- The screen on each long wall of a pool robot's fine filter. It must hold back silt down to 100 µm.
- Frame: polypropylene, its outer face flat for 186 mm between the corners.
- Datum: the wall's centre line and the lower edge of its windows, in mm.
- Windows: four columns and three rows, each 38.5 × 45.3, with 6 mm bars between. Together they cover 172 × 148.
- Above, lips of the filter's lid come down to 160 over the lower edge. Below, locating ribs start 4 under it.
- Water flows outward through the wall, at up to about 5 kPa.
- Rinsed with a hose; chlorinated water.
- 40,000 a year.

One panel covers all twelve windows, since twelve small ones would each need placing. It is 182 × 155 mm and overlaps the windows by 5 mm at the sides, 3 below and 4 above. That leaves land for the weld and keeps clear of the lid's lips and the ribs.

Woven polypropylene melts into the polypropylene frame, so it is welded on without adhesive that chlorine could attack. A 90 µm weave meets the 100 µm limit.

The flow pushes the mesh off the frame. On one window 5 kPa is 8.7 N, spread over 168 mm of edge. The mesh is therefore welded to the bars as well as round the outside.

A steel-rule die cuts it from 0.3 mm cloth. The corners are rounded 2 mm so that they don't lift.

The model, in FreeCAD:

```python
"""Long fine mesh, drawn flat: x from the wall's centre line, y upward from the panel's own lower edge, which lies 3 mm under the windows' lower edge."""

import FreeCAD as App
import Part
from FreeCAD import Vector

FILTER = (102, 174.6, 289.4)
FILTER_CORNER = 9
WINDOW_Z = (-14, 134)
MESH_T = 0.3
LONG_MESH = 2 * (FILTER[0] - FILTER_CORNER - 1)
FINE_TOP = WINDOW_Z[1] + 4
wide = LONG_MESH
top = FINE_TOP

panel = Part.makeBox(wide - 2, top - WINDOW_Z[0] + 3, MESH_T, Vector(-(wide - 2) / 2, 0, 0))
corners = [e for e in panel.Edges if abs(e.Length - MESH_T) < 1e-6]
panel = panel.makeFillet(2, corners)

result = panel
Part.show(result)
```
